This is the floor of a palm-sized toy quadcopter, 200,000 a year, which must survive 1 m falls; heights are from the ground, x from the centre plane and y from mid-length, tail positive. It closes a 26 mm wide frame at height 13.6 from y −23.5 to 42.5, with 1.4 mm screws from below at (±10.1, −20.4) and (±17, 31.7), and at the second pair it supports 6 mm thick arm roots of radius 5.9, undersides at 7.5, on pivots whose 3.9 mm ends reach down to 6.8; notches with 55° flanks in the roots must click at both ends of a 115.8° swing, from pointing outward and 28.5° toward the tail to lying forward along the flank, and hold against the 5.5 mN·m of a rotor spinning up. It also carries a 23 mm wide battery that slides in from the tail at 13.6, with a 1.2 mm key under it at x 2.5, a 12.6 × 28 mm radio board centred at y 1, and half the bearings of a camera with 3.4 mm trunnions and 4 mm friction rings on the axis y −30, height 13.6, which it stops when looking down. The battery's grip hangs down to 7.7 behind y 41.2, where a fingernail must reach it. Before the battery goes in, two screws with 2.7 mm heads and their driver must pass up through the floor to seats above it, at (±8, 38.3).

One ABS moulding does all these jobs, because each added piece would cost a mould and a hand movement 200,000 times a year. Walls are about 1.1 mm.

- **Belly:** a trough down to 3 mm above the ground takes the radio board. It is 13.2 mm wide at its floor, and slots under the board let heat out.
- **Arms:** lugs carry the roots, with sockets 0.6 mm deep for the pivot ends. A finger 12.8 mm long and 1.8 mm thick carries each click tooth. Lifted 0.7 mm, it strains by 3 × 1.8 × 0.7 / (2 × 12.8²) = 1.15%. That takes about 3.4 N with ABS at 2,300 MPa, so the 55° flanks hold some 3.4 × tan 55° × 5.9 = 29 mN·m even without friction, well over the 5.5 asked. A buttress stops the open arm.
- **Battery:** it runs on narrow rails, the long ones sloped at the tail end to lead it in, and its key passes a notch in the sill.
- **Camera:** half-round cheeks have a 3.65 mm bore that squeezes the friction rings. Two ribs stop the housing well below its axis, where the lever is long.
- **Seam:** four tongues stand 1.6 mm into the frame and locate it within 0.1 mm sideways and toward the nose. Toward the tail, the pivot ends in their sockets hold it.

The part in build123d (millimetres):

```python
"""Lower shell."""

import math
from functools import cache
from build123d import *

WALL = 1.1
SIDE_WALL = 1.0
DRAFT = 1.0
POST_DRAFT = 0.7
PLAY = 0.2
CHAMFER = 0.3
BODY_CLEAR = 1.5
BODY_HEAD_ROOM = 3.2
BELLY_Z, LEDGE_Z, LOWER_SEAM, UPPER_SEAM = 3.0, 7.4, 13.6, 25.7
BAY_ROOF = UPPER_SEAM - WALL
CHEST_Y = -23.5
TAIL_Y = 42.5
HALF_WIDTH, BAY_HALF = 13.0, 12.0
TAIL_SCREW = (8, 38.3)
HINGE_X, FRONT_HINGE_Y, REAR_HINGE_Y = 17, -13.7, 31.7
SWEEP = 28.5
PIVOT_COLLAR = 5.6
SOCKET = 3.95
SOCKET_DEPTH = 0.6
REAR_PAD = 0.6
LUG_PLAN = [(11, 22.5), (21.0, 27.8), (20.5, 35.3), (11, 39.3)]
LUG_BOTTOM = 4.2
ROOT_RADIUS = 5.9
RIM_RADIUS = 4.7
FRONT_STOP, FRONT_STOP_HEIGHT = [(1.2, -9.2), (-5.4, -9.2), (-5.4, -7.4), (-1.6, -5.95)], 3
REAR_STOP = [(-0.5, -7.45), (-4.5, -9.6), (-4.5, -7.7), (-1.6, -5.95)]
DETENT_TIP = 0.5
DETENT_DEPTH = 0.55
DETENT_FLANK = 55
DETENT_PRELOAD = 0.15
FINGER_LENGTH, FINGER_THICK, FINGER_HEIGHT, FINGER_GAP, FINGER_ROOT = 12.8, 1.8, 3.0, 0.2, 2.2
HINGE_OFFSET = 1.5
BEAM_HALF = 4.6
ROOT_NECK, ROOT_SHOULDER = (0, -4.2), (3, -BEAM_HALF - HINGE_OFFSET)  # from the hinge
CAMERA_Y = -30
TRUNNION = 3.4
TRUNNION_END = 10.8
CHEEK_RADIUS, CHEEK_X, CHEEK_BOSS, CHEEK_BEVEL = 4.8, (7.9, 12.0), 2.4, 1.0
TILT_STOP_X, TILT_STOP_Y, TILT_STOP_TOP = (3.6, 5.4), CAMERA_Y + 5.57, 8.8  # two ribs that the camera's bezel meets when it looks down
SCOOP, SCOOP_TOP = [(14, -18.8), (12.0, -18.2), (12.0, -17.0), (14, -14.6)], 18.3  # a groove down each flank
SCOOP_BACK = [(12.6, -19.4), (10.8, -19.4), (10.8, -16.6), (11.8, -15.9), (12.6, -15.9)]
CHEST_SCREW = (10.1, -20.4)
SUMP_HALF, SUMP_Y, BELLY_VENTS = 8.0, (-19, 36), (-12, -8, -4, 0, 4)
RAIL, RAIL_X, RAIL_Y, SILL_RAIL_X, SILL_RAIL_Y = 1.05, 7.0, (4, 36.2), 5.1, 35.1
LEAD_IN = 3
LOCATOR, LOCATOR_Y, CHEST_LOCATOR_X, LOCATOR_HEIGHT, LOCATOR_PLAY = 1.3, (-11.5, -9.5), (4.2, 6.2), 1.6, 0.1  # tongues of the lower shell inside the frame's walls
TAIL_NOTCH, TAIL_FOOT = 17.6, 2.2  # under the battery's grip, between two feet
NAIL_SLOT, NAIL_TOP = (9, 2.8), 10
BATTERY_HALF = 11.5
BATTERY_Z = (LOWER_SEAM, BAY_ROOF - PLAY)
GRIP_Y = 41.2
KEY_X, KEY = 2.5, 1.2  # a rib under the battery passes a notch in the sill; upside down it meets the deck's edge


def tan(degrees):
    return math.tan(math.radians(degrees))


def corners(x0, x1, y0, y1):
    return [(x0, y0), (x1, y0), (x1, y1), (x0, y1)]


def oblong(at, size):
    return corners(at[0] - size[0] / 2, at[0] + size[0] / 2, at[1] - size[1] / 2, at[1] + size[1] / 2)


def inset(points, by):
    """The polygon with each side moved inward."""
    sides = list(zip(points, points[1:] + points[:1]))
    turn = math.copysign(1, sum(a[0] * b[1] - b[0] * a[1] for a, b in sides))
    normals = [Vector(a[1] - b[1], b[0] - a[0]).normalized() * turn for a, b in sides]
    moves = [(m + n) * (by / (1 + m.dot(n))) for m, n in zip(normals[-1:] + normals, normals)]
    return [(x + move.X, y + move.Y) for (x, y), move in zip(points, moves)]


def outline(points, z, radius=0):
    wire = Wire.make_polygon([(x, y, z) for x, y in points])
    return wire.fillet_2d(radius, wire.vertices()) if radius else wire


def prism(points, z0, z1, draft=DRAFT, radius=0, plane=Plane.XY):
    """A polygon at z0 that narrows by its draft toward z1."""
    if not draft:
        return plane * Solid.extrude(Face(outline(points, z0, radius)), (0, 0, z1 - z0))
    lean = abs(z1 - z0) * tan(draft)
    return plane * Solid.make_loft([outline(points, z0, radius), outline(inset(points, lean), z1, radius and radius - lean)], ruled=True)


def post(at, diameter, z0, z1, draft=POST_DRAFT, plane=Plane.XY):
    """A round post or core pin of that diameter at z0, narrowing toward z1."""
    base, height = Plane((*at, z0), z_dir=(0, 0, z1 - z0)), abs(z1 - z0)
    if not draft:
        return plane * Solid.make_cylinder(diameter / 2, height, base)
    return plane * Solid.make_cone(diameter / 2, diameter / 2 - height * tan(draft), height, base)


def both_sides(*shapes):
    return [*shapes, *(shape.mirror(Plane.YZ) for shape in shapes)]


SIDEWAYS = Plane.YZ  # sketch (y, z); its depth runs along +x


def detent_tooth(shift=0, deeper=0):
    """The outline of the tooth, shifted toward the pivot, or of its deeper notch, on the -x side of a hinge."""
    tip, base = -ROOT_RADIUS + DETENT_DEPTH + shift, -ROOT_RADIUS - FINGER_GAP - 0.1
    half = lambda x: DETENT_TIP / 2 + (tip - x) / tan(DETENT_FLANK)
    return [(x, side * half(x)) for side in (1, -1) for x in (base, tip + deeper)[::side]]


def stop_face(*more):
    """Where an open root touches its buttress: the part of its shoulder that stands outside the rim, and more points of the arm."""
    start = Vector(ROOT_NECK) * 0.23 + Vector(ROOT_SHOULDER) * 0.77
    return [tuple(Vector(at).rotate(Axis.Z, -SWEEP))[:2] for at in (start, ROOT_SHOULDER, *more)]


def hinge_fittings(front):
    """Buttress and detent finger of the hinge on the +x side, and the window that frees the finger."""
    face, back = -ROOT_RADIUS - FINGER_GAP, -ROOT_RADIUS - FINGER_GAP - FINGER_THICK
    with BuildPart() as finger:
        add(prism(corners(back, face, -1.1, FINGER_LENGTH + 0.5), 0, FINGER_HEIGHT, 0))
        levels = ((DETENT_PRELOAD, 0), (DETENT_PRELOAD, FINGER_HEIGHT - 0.6), (-CHAMFER, FINGER_HEIGHT))  # its top leads the arm in
        add(Solid.make_loft([outline(detent_tooth(shift), z) for shift, z in levels], ruled=True))
        add(prism(corners(back - 1.6, face + 0.2, FINGER_LENGTH, FINGER_LENGTH + FINGER_ROOT), -0.5, FINGER_HEIGHT, 0))
    window = prism(corners(back - 0.6, -ROOT_RADIUS + 0.8, -2.1, FINGER_LENGTH), -2, 0, 0)
    if front:
        stop = prism(stop_face((ROOT_SHOULDER[0] + 1.7, ROOT_SHOULDER[1])) + FRONT_STOP, 0, FRONT_STOP_HEIGHT, POST_DRAFT)
        return [Pos(HINGE_X, FRONT_HINGE_Y, UPPER_SEAM) * shape for shape in (stop, finger.part, window)]
    # the rear one is a wall from the flank on a floor of its own; its outer face leans with the flank
    plan = stop_face() + REAR_STOP
    foot = [(x, y + 0.2 * ((x, y) in REAR_STOP[:2])) for x, y in plan]
    with BuildPart() as stop:
        add(Solid.make_loft([outline(foot, 0), outline(inset(plan, 0.07), LOWER_SEAM - LEDGE_Z)], ruled=True))
        add(prism([(0, -RIM_RADIUS), *foot[1:4], (foot[3][0], -ROOT_RADIUS)], 0, -WALL, 0))
    return [Pos(HINGE_X, REAR_HINGE_Y, LEDGE_Z) * shape.mirror(Plane.XZ) for shape in (stop.part, finger.part, window)]


def cheek(way):
    """The upper (1) or lower (-1) half of the drum that carries the camera on the +x side: bevelled, with a boss on it."""
    def section(x, radius):
        rise, end = radius + 0.2 if way > 0 else radius * 0.7, CHEST_Y + 0.6
        top, front, bottom, low, high = (Vector(x, y, LOWER_SEAM + z) for y, z in ((CAMERA_Y, radius), (CAMERA_Y - radius, 0), (CAMERA_Y, -radius), (end, -rise), (end, rise)))
        return Wire([Edge.make_three_point_arc(top, front, bottom), *(Edge.make_line(a, b) for a, b in ((bottom, low), (low, high), (high, top)))])

    bevelled = [(0, CHEEK_RADIUS), (CHEEK_X[1] - CHEEK_BEVEL, CHEEK_RADIUS), (CHEEK_X[1] + 0.3, CHEEK_RADIUS - CHEEK_BEVEL - 0.3)]
    with BuildPart() as drum:
        for rows, x in ((bevelled, CHEEK_X[1]), ([(0, CHEEK_BOSS), (HALF_WIDTH + 1, CHEEK_BOSS)], HALF_WIDTH - 0.15)):
            plan = [(CHEEK_X[0], CAMERA_Y - 6), (x - 0.1, CAMERA_Y - 6), (x + 0.1, CHEST_Y + 2), (CHEEK_X[0], CHEST_Y + 2)]
            add(Solid.make_loft([section(*row) for row in rows], ruled=True) & prism(plan, LOWER_SEAM, LOWER_SEAM + way * 6, -way * DRAFT))
    return drum.part


def cheek_hollows(way):
    bore = post((CAMERA_Y, LOWER_SEAM), TRUNNION + 0.25, CHEEK_X[0] - 1, TRUNNION_END + PLAY, 0, SIDEWAYS)
    return [bore, prism(corners(CHEEK_X[0] + 1.1, CHEEK_X[1] - 1.1, CAMERA_Y + 2.9, CHEST_Y), LOWER_SEAM - way, LOWER_SEAM + way * 2.5)]


def scoops():
    return both_sides(prism(SCOOP, BELLY_Z + 2, SCOOP_TOP, POST_DRAFT))


def pivot_socket(y, z):
    """The socket for a pivot's end, in the face at z, on the +x side."""
    return post((HINGE_X, y), SOCKET, z, z - SOCKET_DEPTH, 0)


def belly_room():
    """All that the lower shell leaves open from above: its room, the rear arms' openings and the recess for the battery's grip."""
    room = prism(corners(-BAY_HALF, BAY_HALF, CHEST_Y + 1.15, GRIP_Y - 1.2), LOWER_SEAM + 1, LEDGE_Z)
    sump = prism(inset(corners(-SUMP_HALF, SUMP_HALF, *SUMP_Y), SIDE_WALL), LEDGE_Z + 0.5, BELLY_Z + WALL, 6, 1.2)
    grip = prism(corners(-BATTERY_HALF - 0.4, BATTERY_HALF + 0.4, GRIP_Y - 0.1, TAIL_Y + 2), LOWER_SEAM + 1, LEDGE_Z)
    arm = prism(corners(BAY_HALF - 1, 24, 22.7, 39.2), LOWER_SEAM + 1, LEDGE_Z, 2)
    return [room, sump, grip, *both_sides(arm)]


def tilt_stop_relief():
    """What is taken off a stop rib above its toe, so that the camera bears on it far from the pivot."""
    profile = [(CAMERA_Y, TILT_STOP_TOP), (TILT_STOP_Y, TILT_STOP_TOP), (CHEST_Y, LOWER_SEAM), (CAMERA_Y, LOWER_SEAM)]
    return prism(profile, *TILT_STOP_X, 0, plane=SIDEWAYS)


def key_notch():
    """Where the battery's key passes the sill."""
    return prism(oblong((KEY_X, GRIP_Y - 1), (KEY + 0.7, 4)), LOWER_SEAM + 1, LOWER_SEAM - KEY - 0.3)


def locator(plan):
    """A tongue that stands above the seam inside a wall of the middle frame, with a lead-in; under the seam it is a rib on its own wall.
    plan gives its outline, with the face toward the wall moved out by that much."""
    top = LOWER_SEAM + LOCATOR_HEIGHT
    rib, tongue = ((0.5, -0.07, LEDGE_Z - 0.5), (0.5, 0, LOWER_SEAM)), ((0, 0.01, LOWER_SEAM), (0, 0.02, top - 0.6), (-CHAMFER, 0.03, top))
    return [Solid.make_loft([outline(inset(plan(out), lean), z) for out, lean, z in levels], ruled=True) for levels in (rib, tongue)]


@cache
def make_lower_shell():
    pivot, ledge = (HINGE_X, REAR_HINGE_Y), LEDGE_Z - WALL
    stop, finger, window = hinge_fittings(front=False)
    with BuildPart() as shell:
        add(prism(corners(-HALF_WIDTH - 0.05, HALF_WIDTH + 0.05, CHEST_Y + 0.15, TAIL_Y), LOWER_SEAM, ledge, radius=0.4))
        add(prism(corners(-SUMP_HALF, SUMP_HALF, *SUMP_Y), LEDGE_Z + 0.5, BELLY_Z, 6, 2.2))
        add(both_sides(cheek(-1), prism(corners(*TILT_STOP_X, TILT_STOP_Y, CHEST_Y + 0.8), LOWER_SEAM, ledge, 0.6) - tilt_stop_relief()))
        add([*belly_room(), *both_sides(*cheek_hollows(-1))], mode=Mode.SUBTRACT)
        # lugs under the rear arms, recessed for their screws
        add(both_sides(prism(LUG_PLAN, LEDGE_Z, LUG_BOTTOM, 4, 1.6) & prism(corners(BAY_HALF, 25, 20, 42), 0, LEDGE_Z + 1, 0)))
        add(both_sides(prism(inset(LUG_PLAN, 1.1), LUG_BOTTOM - 1, ledge, 0) & prism(corners(HALF_WIDTH, 25, 20, 42), 0, LEDGE_Z, 0), window), mode=Mode.SUBTRACT)
        # hinge fittings, the battery's rails with their lead-ins, locators, and screw towers
        bed, end = BATTERY_Z[0], RAIL_Y[1]
        rail = prism(corners(RAIL_X, RAIL_X + RAIL, *RAIL_Y), ledge + 0.5, bed, 0.55) - prism([(end - LEAD_IN, bed), (end, bed - 1), (end, bed)], 0, BAY_HALF, 0, plane=SIDEWAYS)
        sill_rail = prism(corners(SILL_RAIL_X, SILL_RAIL_X + WALL, SILL_RAIL_Y, GRIP_Y - 0.7), ledge + 0.5, bed, 0.55)
        add(both_sides(stop, finger, rail, sill_rail, post(pivot, PIVOT_COLLAR + 0.4, ledge, ledge - REAR_PAD, 0),
                       post(CHEST_SCREW, BODY_HEAD_ROOM + 2.1, ledge + 0.5, LOWER_SEAM), prism(SCOOP_BACK, ledge + 0.5, LOWER_SEAM, POST_DRAFT)))
        flank, chest = BAY_HALF - LOCATOR_PLAY, CHEST_Y + WALL + LOCATOR_PLAY
        add(both_sides(*locator(lambda out: corners(flank - LOCATOR, flank + out, *LOCATOR_Y)), *locator(lambda out: corners(*CHEST_LOCATOR_X, chest - out, chest + LOCATOR))))
        add([key_notch(), *both_sides(pivot_socket(REAR_HINGE_Y, LEDGE_Z))], mode=Mode.SUBTRACT)
        add(scoops(), mode=Mode.SUBTRACT)
        add(both_sides(post(CHEST_SCREW, BODY_HEAD_ROOM + 0.15, ledge - 0.5, LOWER_SEAM - WALL), post(CHEST_SCREW, BODY_CLEAR, ledge, LOWER_SEAM + 1, 0),
                       post(pivot, BODY_CLEAR, LUG_BOTTOM, LEDGE_Z + 1, 0)), mode=Mode.SUBTRACT)
        add(both_sides(prism(corners(TAIL_NOTCH / 2 + 0.05, HALF_WIDTH - 0.1, TAIL_Y - TAIL_FOOT, TAIL_Y - 0.15), ledge, BELLY_Z, 3, 0.6)))
        # a nail reaches the battery's grip through the notch in the tail
        add([prism(corners(-TAIL_NOTCH / 2, TAIL_NOTCH / 2, GRIP_Y - 0.1, TAIL_Y + 1), ledge - 1, LEDGE_Z + 1, 0),
             prism(corners(-NAIL_SLOT[0] / 2, NAIL_SLOT[0] / 2, GRIP_Y - NAIL_SLOT[1], GRIP_Y + 0.5), ledge - 1, NAIL_TOP)], mode=Mode.SUBTRACT)
        # ways for the driver to the top shell's tail screws
        add(both_sides(post(TAIL_SCREW, BODY_HEAD_ROOM, ledge - 1, LEDGE_Z + 1, 0)), mode=Mode.SUBTRACT)
        # vents under the Wi-Fi module
        with BuildSketch(Plane.XY.offset(BELLY_Z - 1)):
            with Locations([(0, y) for y in BELLY_VENTS]):
                SlotOverall(8, 1.2)
        extrude(amount=3, mode=Mode.SUBTRACT)
    return shell.part


result = make_lower_shell()
```
